A drone's milled frame is an open trough, 84 mm wide and 37.8 mm deep, and twists too easily. We need the cover that closes it. Unequal rotor thrust twists the frame with up to about 15 N m.

With y measured rearward from the rotors' centre, the trough's rim runs from y -99 to 88. It has M3 threads at x ±39. Those at y -94, -32, 25 and 82 are for the cover alone; those at y -24 and 74 also hold the battery bay, which stands on the cover. The bay's underside is 1.2 mm above the rim.

Plugs on the power board below must be reached after the cover is on. They lie within 30 mm of the mid-plane, from y -76 to -58. The yearly need is 100.

A flat sheet in shear is the lightest way to close the trough. Round the closed section, 15 N m gives a shear flow of about 15,000 / (2 x 78 x 37) = 2.6 N/mm, which 1.2 mm of 5052-H32 carries easily. The bay's height fixes that thickness anyway.

I cut it by laser: every feature is a hole or an edge, and no tool is needed. The plate is 86 x 187 mm with 3.4 mm screw holes. All twelve screws work in the shear joint, including the four shared with the bay.

The hatch over the plugs is 62 x 29 mm with 5 mm corners. The 12 mm strips beside it are the weakest place: half the shear, 112 N, bends each to 112 x 14.5 / 29 = 56 MPa, against a yield of about 190 MPa. Two 48 mm holes behind it save mass, and leave 19 mm of sheet along each side and 12 mm between them, so the shear still has a path.

The model, in build123d:

```python
"""Top plate."""

from build123d import *

CLEAR = {2: 2.4, 2.2: 2.6, 2.9: 3.4, 3: 3.4, 4: 4.5}  # clearance holes
FRAME_HALF = 42
TRAY_FRONT = -99
TRAY_REAR = 88
TOP_PLATE_T = 1.2
RIM_X = 39
BAY_SCREW_YS, TOP_PLATE_YS = (-24, 74), (-94, -32, 25, 82)
PLUG_HATCH, PLUG_HATCH_Y, TOP_PLATE_HOLE, TOP_PLATE_HOLE_YS = (62, 29), -69.5, 48, (-12, 48)
SIDES = (1, -1)


def both(x, *rest):
    return [(s * x, *rest) for s in SIDES]


BAY_SCREWS, TOP_PLATE_SCREWS = ([p for y in ys for p in both(RIM_X, y)] for ys in (BAY_SCREW_YS, TOP_PLATE_YS))

with BuildPart() as plate:
    with BuildSketch():
        with Locations((0, TRAY_FRONT)):
            RectangleRounded(2 * FRAME_HALF + 2, TRAY_REAR - TRAY_FRONT, 3, align=(Align.CENTER, Align.MIN))
        with Locations((0, PLUG_HATCH_Y)):
            RectangleRounded(*PLUG_HATCH, 5, mode=Mode.SUBTRACT)
        with Locations(*[(0, y) for y in TOP_PLATE_HOLE_YS]):
            Circle(TOP_PLATE_HOLE / 2, mode=Mode.SUBTRACT)
        with Locations(*TOP_PLATE_SCREWS, *BAY_SCREWS):
            Circle(CLEAR[3] / 2, mode=Mode.SUBTRACT)
    extrude(amount=TOP_PLATE_T)

result = plate.part
```
